Loose 3.175 mm balls circulate round a 25.4 mm load ball, and this ring must wall and roof their return path so that they travel one ball wide and never escape, even upside down. Heights are from the unit's seat: the load ball's centre is at 22.2 mm and it has to go in from above after the ring; the ring stands on a 42 mm flange at 15 mm, is clamped there by a cover that narrows at 45° from a 42.9 mm bore, and holds a soft wiper, 32 mm across, with its underside at 23.6 mm. It carries no box weight, only the clamp and the balls' push, in slightly damp, dusty air; yearly need is 40,000.

With so little load, 0.8 mm DC01 is enough, drawn, pierced and zinc plated against damp.

The opening is 26.4 mm. The load ball drops through with 0.5 mm a side, and that gap is far too small for a 3.175 mm ball.

The wall's inside radius is 16.4 mm near the top. Beside the load ball's widest point that leaves 16.4 − 12.7 = 3.7 mm, room for one small ball but not two. The wall widens by 0.1 mm towards its foot, which helps the pressing off its punch.

The roof's top is at 23.6 mm and carries the wiper. At the foot a flange 41.6 mm across lies on the flange below. Its edge meets the cover's 45° step, which both centres it and presses it down.

The part in CadQuery (millimetres):

```python
"""Retainer."""

import math

import cadquery as cq

BASE_H = 13.5
CUP_T = 1.5
CUP_TOP = BASE_H + CUP_T
RETAINER_T = 0.8
RETAINER_D = 41.6
RETAINER_TOP = 23.6
RETAINER_WALL = (17.2, 17.3)  # radius at its top and at its foot: the gallery is one ball wide
RETAINER_R = 1.6
RETAINER_HOLE = 26.4
WAIST = CUP_TOP + RETAINER_T


def retainer_section():
    """The retainer's section: it roofs the return gallery and carries the felt."""
    top, foot = RETAINER_WALL
    slope = (foot - top) / (RETAINER_TOP - WAIST)
    across = RETAINER_T * math.hypot(1, slope)  # the leaning wall, measured level
    shift = slope * RETAINER_T

    outer_top = (top, RETAINER_TOP)
    outer_foot = (foot, WAIST)
    inner_foot = (foot + shift - across, CUP_TOP)
    inner_top = (top + shift - across, RETAINER_TOP - RETAINER_T)
    points = [
        (RETAINER_HOLE / 2, RETAINER_TOP),
        outer_top,
        outer_foot,
        (RETAINER_D / 2, WAIST),
        (RETAINER_D / 2, CUP_TOP),
        inner_foot,
        inner_top,
        (RETAINER_HOLE / 2, RETAINER_TOP - RETAINER_T),
    ]
    section = cq.Sketch().polygon(points + points[:1])

    # the bends are concentric, so the thickness stays even
    for (x, z), radius in (
        (outer_top, RETAINER_R),
        (outer_foot, RETAINER_R),
        (inner_foot, RETAINER_R + RETAINER_T),
        (inner_top, RETAINER_R - RETAINER_T),
    ):
        section = section.vertices(cq.selectors.NearestToPointSelector((x, z, 0))).fillet(radius).reset()
    return section


retainer = cq.Workplane("XZ").placeSketch(retainer_section()).revolve(360, (0, 0, 0), (0, 1, 0))

result = retainer
```
